Design the cover that closes the top of a small harvester's frame, over the batteries, and keeps soil and crop juice out. The crop hopper stands on it.

Take x rearward from the sprocket shaft and y from the centreline. The frame's top is level. Three cross tubes, 40 wide, lie at x 100, 320 and 783. Each has M5 threads at y ±100 and ±235. The side rails' outer faces are at y ±298, and their rear ends at x 803. A 1.2 mm fascia is screwed to each outer face along the whole rail. It stands 1.5 above the frame's top, and stays on when the cover comes off. Two posts rise in front, x 50 to 80, y 135 to 150 on each side. The hopper shares the threads at y ±100. It is stiff enough to span the tubes, and brings 700 N of crop.

It must come off for battery service. Rain, mud and plant juice. 50 a year.

The hopper spans the cross tubes by itself, so this sheet is mainly a lid that gets squeezed between hopper and tubes. 1.5 mm of 5052 is enough for that and weighs about 1.7 kg; the same sheet in steel would be 5 kg to lift off at each battery service. Powder coat protects it from juice and mud.

It is one flat laser-cut blank with no bends. It is 592 mm wide, y ±296, and runs back to the rails' ends at x 803. The front edge stops at x 82, 2 mm behind the posts, so the deck needs no notches and lifts straight up. At the sides it stops 2 mm short of each fascia. The fascias stand 596 mm apart, so a deck of the frame's full width, also 596 mm, would jam between them with its powder coat and the frame's weld tolerance.

Twelve 5.5 mm holes match the frame's threads. The six at y ±235 hold the deck alone, so it stays in place when the hopper is off. The six at y ±100 let the hopper's screws through. The corners have a 4 mm radius.

CAD program (build123d, mm):

```python
"""Deck."""

from functools import cache
from math import acos, sin, tan
from build123d import *

SIDES = (-1, 1)  # near, far
CLEAR = {3: 3.4, 4: 4.5, 5: 5.5, 6: 6.6, 8: 9, 10: 11, 12: 13, 14: 15}  # ISO 273
TUBE = 40
RAIL_Y = 278
RAIL_X = (-48, 803)
CROSS_X = (100, 320, 783)
DECK_T, DECK_SCREW_Y, HOPPER_SCREW_Y = 1.5, 235, 100
DECK_GAP = 2  # to the fascia on each side


def outline(corners, bevel=False):
    """A face from corners (x, y) or (x, y, radius); with bevel, the third number is a chamfer."""
    runs = []
    for before, here, after in zip(corners[-1:] + corners[:-1], corners, corners[1:] + corners[:1]):
        p, r = Vector(*here[:2]), here[2] if len(here) > 2 else 0
        a, b = (Vector(*before[:2]) - p).normalized(), (Vector(*after[:2]) - p).normalized()
        if not r:
            runs.append([p])
        elif bevel:
            runs.append([p + a * r, p + b * r])
        else:
            half = acos(a.dot(b)) / 2
            runs.append([p + a * (r / tan(half)), p + (a + b).normalized() * (r / sin(half) - r), p + b * (r / tan(half))])
    edges = []
    for run, following in zip(runs, runs[1:] + runs[:1]):
        if len(run) > 1:
            edges.append(Edge.make_three_point_arc(*run) if len(run) == 3 else Edge.make_line(*run))
        if (following[0] - run[-1]).length > 1e-6:
            edges.append(Edge.make_line(run[-1], following[0]))
    face = Face(Wire(edges))
    return face if face.normal_at().Z > 0 else -face


def pierce(d, spots):
    """Round holes in the sketch at hand."""
    with Locations(*spots):
        Circle(d / 2, mode=Mode.SUBTRACT)


CROSS_HOLES = [s * y for s in SIDES for y in (HOPPER_SCREW_Y, DECK_SCREW_Y)]


@cache
def make_deck():
    front, half = CROSS_X[0] - TUBE / 2 + 2, RAIL_Y + TUBE / 2 - DECK_GAP
    with BuildPart() as p:
        with BuildSketch():
            add(outline([(front, -half, 4), (RAIL_X[1], -half, 4), (RAIL_X[1], half, 4), (front, half, 4)]))
            pierce(CLEAR[5], [(x, y) for x in CROSS_X for y in CROSS_HOLES])
        extrude(amount=DECK_T)
    return p.part


result = make_deck()
```
